A stepper's lead screw pushes the contact head of a charging station in and out by 60 mm. This part joins head, screw and guides. Datum: the screw's axis.

- Two 8 mm rods, 38 mm to each side, level with the screw, run in flanged plastic bushes: seat 10 mm, 5.5 mm long with a 1 mm flange.
- Lead nut at the rear: 10.2 mm barrel, 22 mm flange, four M3 on a 16 mm circle.
- The head is a sleeve, 112 mm wide and 110 mm high inside. Its side walls are screwed on by M3, 10 mm above and below the axis. Wires pass above and below.
- The head's 0.6 kg hangs about 55 mm ahead. Thrust is 25 N, or 120 N if it stalls.
- An inductive M8 switch behind, 30 mm aside and 15 mm below, must see metal.
- 200 a year.

The rods' bores must be parallel and square to the nut's seat, so I mill the part from one piece of 6061-T6 flat bar.

It is 112 mm long and fills the head from wall to wall, so the side screws clamp without bending the sheet. Each end has two M3 threads, 8 mm deep.

The thickness of 25 mm sets how well the head is held level. With a bush at each end of both bores, the bush middles are 21.5 mm apart. The hanging head's 0.32 N·m then loads each rod's bushes with only about 7.5 N. The 120 N of a stalled screw passes straight from the nut's flange into the block.

A height of 35 mm leaves 37.5 mm above and below for wires, yet still puts metal in front of most of the switch. The nut's barrel has a 10.4 mm bore, and the bush seats have a lead-in at both ends.

CAD program (CadQuery, mm):

```python
"""Carriage. The screw's axis is z, which points ahead from the rear face at z = 0, and y is up."""

import cadquery as cq

ALU = 2  # thickness of the head's aluminium sheet
PITCH = {3: 0.5, 4: 0.7, 5: 0.8, 6: 1, 8: 1.25, 10: 1.5}
TAP_DRILL = {3: 2.5, 4: 3.3, 5: 4.2, 6: 5, 8: 6.8}
LEAD_IN = 0.5
ROD_D = 8
ROD_BUSH = (ROD_D, 10, 5.5, 15)  # bore, seat, length, flange
HEAD_W = 116
CARRIAGE_T, CARRIAGE_H, CARRIAGE_SCREWS, CARRIAGE_TAP, ROD_PITCH = 25, 35, 20, 8, 76
NUT_BORE = 10.4
NUT_HOLES = 16


def tapped(places, d, depth):
    """A blind metric thread, drilled three pitches deeper."""
    return places.cboreHole(TAP_DRILL[d], d, depth, depth + 3 * PITCH[d])


CARRIAGE_L = HEAD_W - 2 * ALU

carriage = (
    cq.Workplane("XY")
    .box(CARRIAGE_L, CARRIAGE_H, CARRIAGE_T, centered=(True, True, False))
    .faces(">Z")
    .workplane(origin=(0, 0, CARRIAGE_T))
    .rarray(ROD_PITCH, 1, 2, 1)  # H7
    .hole(ROD_BUSH[1])
    .edges("%CIRCLE")
    .chamfer(LEAD_IN)
    .faces(">Z")
    .workplane(origin=(0, 0, CARRIAGE_T))
    .hole(NUT_BORE)
)
carriage = tapped(
    carriage.faces("<Z").workplane(origin=(0, 0, 0)).polarArray(NUT_HOLES / 2, 45, 360, 4),
    3,
    CARRIAGE_TAP,
)
for end in ("<X", ">X"):
    carriage = tapped(
        carriage.faces(end).workplane(origin=(0, 0, CARRIAGE_T / 2)).rarray(CARRIAGE_SCREWS, 1, 2, 1),
        3,
        CARRIAGE_TAP,
    )

result = carriage
```
